This pulley drives a thin belt that carries one edge of a circuit board. Distances are from the face of the conveyor rail, along the shaft.

- Motor shaft: 6 mm, ending 14 mm from the rail.
- Belt: flat, 2 mm wide and 1 mm thick, running from 0.1 to 2.1 mm. It is stretched to 8 N in each run.
- The belt's carrying face must pass 13 mm above the shaft's centre. The board overhangs everything beside the belt, so nothing there may stand higher.
- The belt must not wander off away from the rail.
- Belt speed 0.4 m/s, starting and stopping with every board.
- It must come off for a belt change.
- Clean indoor air. 600 a year.

With a 1 mm belt whose top passes at 13 mm, the running face has to be 24 mm across. I turn it from 6061 aluminium, which is light to start and stop and needs no coating indoors.

The rail itself keeps the belt in on one side, so only the free side has a flange. It is 25.6 mm across, so its edge stands 12.8 mm above centre, 0.2 mm under the board. The pulley starts 0.2 mm from the rail so that it doesn't rub.

Past the flange the hub drops to 14 mm, well below the board, and runs to the shaft's end. An M3 set screw at 10 mm holds it and comes out with a small key. Two runs at 8 N can't pull more than 16 N, or 16 x 0.012 = 0.19 N m, before the belt slips, so the screw's load is limited.

The 6 mm bore is reamed to keep the running face true.

CAD program (OpenSCAD, mm):

```openscad
// Drive pulley.

$fn = 96;

LEDGE = 2.2;
PULLEY_R = 12;
BELT_SHAFT = 6;
eps = 0.01;

// Revolves a half section of [diameter, z] about the z axis.
module turned(corners) {
    rotate_extrude()
        polygon([for (c = corners) [c[0] / 2, c[1]]]);
}

function pulley_rim(bore) = [
    [bore, 0.2],
    [2 * PULLEY_R, 0.2],
    [2 * PULLEY_R, LEDGE],
    [2 * PULLEY_R + 1.6, LEDGE],
    [2 * PULLEY_R + 1.6, LEDGE + 1]
];

difference() {
    turned(concat(pulley_rim(BELT_SHAFT), [
        [14, LEDGE + 1],
        [14, 13.5],
        [13, 14],
        [BELT_SHAFT, 14]
    ]));

    // Radial screw hole, from the hub's +Y side into the shaft bore
    translate([0, 1, 10])
        rotate([-90, 0, 0])
            cylinder(d = 3, h = 6 + eps);
}
```
